The battery of a rover should lift out in one go with its fuses, through a deck opening of 114 x 220 mm with corners of 10 mm radius. Design what they sit on. All places count from its middle, x along the short side.

In the body it rests on two aluminium angles running along y, their flat legs covering x = 35 to 60 mm on either side, with upright M4 studs at (±46, ±93). The battery weighs 1.45 kg and stands in a cradle of 84 x 156 mm centred at x = 12. A strap over it is held by M4 nuts at (12, ±92). The fuse holder has M4 holes at (-43, ±30). Allow for 5 g on rough ground. Nothing underneath can be reached once it is in. Two a year.

At 5 g the battery presses with 71 N, and the angles leave only 70 mm unsupported, so strength is no problem. Handling and fastening decide the shape.

It is 2 mm 5052 sheet, laser-cut, 110 x 210 mm, which leaves 2 and 5 mm at each side of the opening, and 0.6 mm between the tray's square corners and the opening's round ones. The two short edges are bent up 15 mm. These lips stiffen the tray across the gap between the angles, and give fingers a hold.

Four 4.5 mm holes drop over the body's studs. Strap and fuse holder cannot have loose screws from below, so four 4 mm holes take flush clinch studs, and every nut goes on from above. These holes are laser-cut with the outline, 4.0 to 4.08 mm wide, and need no reaming: as a stud is pressed in, its head squeezes sheet into the groove below it, and that holds it. The strap's feet reach 100 mm from the middle and the flat floor ends at 101 mm, so the bends have a 2 mm inside radius and no more.

The part in OpenSCAD (millimetres):

```openscad
// Battery tray.

$fn = 96;

CLEAR = 4.5;  // clearance hole for M4
PLATE = 2;
RADIUS = 2;
STUD = 4;  // flush stud: shank
BAY = 114;  // a hatch over a tray: length of the opening
TRAY_W = 210;
TRAY_LIP = 15;
TRAY_GAP = 2;
TRAY_EDGE = 9;
TRAY_STUD_Y = 93;
BATTERY_X = 12;
STRAP_HOLES = 184;
FUSE_HOLDER = [20, 48, 22];  // size
FUSE_HOLDER_AT = [-43, 0];  // place on the tray
EAR = 12;
TRAY_L = BAY - 2 * TRAY_GAP;
eps = 0.01;

function grid_of(length, width, x = 0, y = 0) =
    [for (a = [-1, 1], b = [-1, 1]) [x + a * length / 2, y + b * width / 2]];

TRAY_STUDS = grid_of(TRAY_L - 2 * TRAY_EDGE, 2 * TRAY_STUD_Y);
STRAP_STUDS = [for (way = [-1, 1]) [BATTERY_X, way * STRAP_HOLES / 2]];
MODULE_STUDS = [for (way = [-1, 1]) FUSE_HOLDER_AT + [0, way * (FUSE_HOLDER[1] + EAR) / 2]];

// Holes through the floor of the tray.
module holes(places, d) {
    for (at = places)
        translate([at[0], at[1], -eps])
            cylinder(d = d, h = PLATE + 2 * eps);
}

// A block from bottom to top, with its lower corners rounded.
module trough(width, bottom, top, r) {
    hull() {
        for (way = [-1, 1])
            translate([way * (width / 2 - r), bottom + r])
                circle(r);
        translate([-width / 2, top - 1])
            square([width, 1]);
    }
}

// The edge of the bent sheet.
module bent_section() {
    difference() {
        trough(TRAY_W, 0, TRAY_LIP, RADIUS + PLATE);
        trough(TRAY_W - 2 * PLATE, PLATE, TRAY_LIP + 1, RADIUS);
    }
}

difference() {
    rotate([90, 0, 90])
        linear_extrude(TRAY_L, center = true)
            bent_section();
    holes(TRAY_STUDS, CLEAR);
    // For the studs that are pressed into the tray.
    holes(concat(MODULE_STUDS, STRAP_STUDS), STUD);
}
```
